Connect a lifting column to its ball screw. Datum: the screw's axis, y toward the column. The column is a 150 mm square steel tube with 20 mm corner radii; its face lies at y 60.

The weight comes down on the nut's flange, 80 across, through a 2.5 mm washer; the nut's body, 50 across, stands up above it. The nut must be free to shift 1.5 mm every way. Six shoulder screws with M5 threads, 9.5 long, hold it from below on a 65 mm circle at 45, 90, 135, 225, 270 and 315°. The load is 2.4 kN, and the drive can push with 4 kN.

Rubber buffers, 40 across, meet the part from above and below at x ±62, y 0. Switches at x ±54 sense its front edge, with their tips at y −52. Side walls stand at x ±105. Make 150 a year.

This is a short cantilever, so thickness matters most. At the column, 4 kN × 60 mm = 240 N m acts on a section of 110 × 25 mm: 21 MPa. I cut it from 25 mm S235 and weld it to the tube. Its root is 110 mm wide because that is the flat between the tube's corner radii.

Further out it widens to 170 mm, which covers the buffers, whose outer edges lie at 82. The front edge ends at y −50, 2 mm from the switches.

The bore is 53.6 mm, so the nut's body can shift its 1.5 mm without touching. Washer and flange sit in a recess 84 mm across and 3.5 deep. It is milled after welding, which makes it square to the column whatever the weld has pulled. The recess ends at radius 42, just where the buffers begin, so these strike a full face. The M5 threads are blind, 12 mm deep.

The part in CadQuery (millimetres):

```python
"""Nut bracket. The seat of the nut's flange is milled after welding, square to the column."""

import math
import cadquery as cq

COLUMN = 150
COLUMN_R = 20
SKIM = 1
SCREW_Y = -135
NUT_D = 50
NUT_FLANGE = 80
NUT_PCD = 65
NUT_BRACKET, NUT_BRACKET_T = (170, 110), 25
SLIP_WASHER_T = 2.5
SHOULDER_SHANK = (6, 15)
SHOULDER_THREAD = (5, 9.5)
PITCH = {5: 0.8}
TAP_DRILL = {5: 4.2}
CLEAR = {8: 9}
POINT = 0.3  # a drill's point, in diameters


def polar(r, angle, z=0):
    return (r * math.cos(math.radians(angle)), r * math.sin(math.radians(angle)), z)


def tapped(m, thread):
    """The cutter of a blind tapped hole, from the origin up along Z."""
    d, depth, lead = TAP_DRILL[m], thread + 2 * PITCH[m], -0.8
    return (
        cq.Workplane("XZ")
        .polyline([
            (0, lead), (m / 2, lead), (m / 2, thread),
            (d / 2, thread), (d / 2, depth), (0, depth + POINT * d),
        ])
        .close()
        .revolve(360, (0, 0), (0, 1))
    )


NUT_SCREWS = [45, 90, 135, 225, 270, 315]
NUT_FLOAT = (CLEAR[8] - SHOULDER_SHANK[0]) / 2
NUT_SEAT_D, NUT_SEAT_DEPTH = NUT_FLANGE + 2 * NUT_FLOAT + 1, SKIM + SLIP_WASHER_T


def nut_bracket_outline():
    """Its origin is the ball screw's axis."""
    (w, length), root = NUT_BRACKET, -COLUMN / 2 - SCREW_Y
    return (
        cq.Workplane("XY")
        .polyline([
            (-w / 2, root - length), (w / 2, root - length), (w / 2, root - 30),
            (COLUMN / 2 - COLUMN_R, root), (COLUMN_R - COLUMN / 2, root), (-w / 2, root - 30),
        ])
        .close()
        .moveTo(0, 0)
        .circle(NUT_D / 2 + NUT_FLOAT + 0.3)
    )


bracket = nut_bracket_outline().extrude(NUT_BRACKET_T)
bracket = bracket.cut(cq.Workplane("XY").circle(NUT_SEAT_D / 2).extrude(NUT_SEAT_DEPTH))

screw_hole = tapped(SHOULDER_THREAD[0], 12)
for angle in NUT_SCREWS:
    bracket = bracket.cut(screw_hole.translate(polar(NUT_PCD / 2, angle, NUT_SEAT_DEPTH)))

result = bracket
```
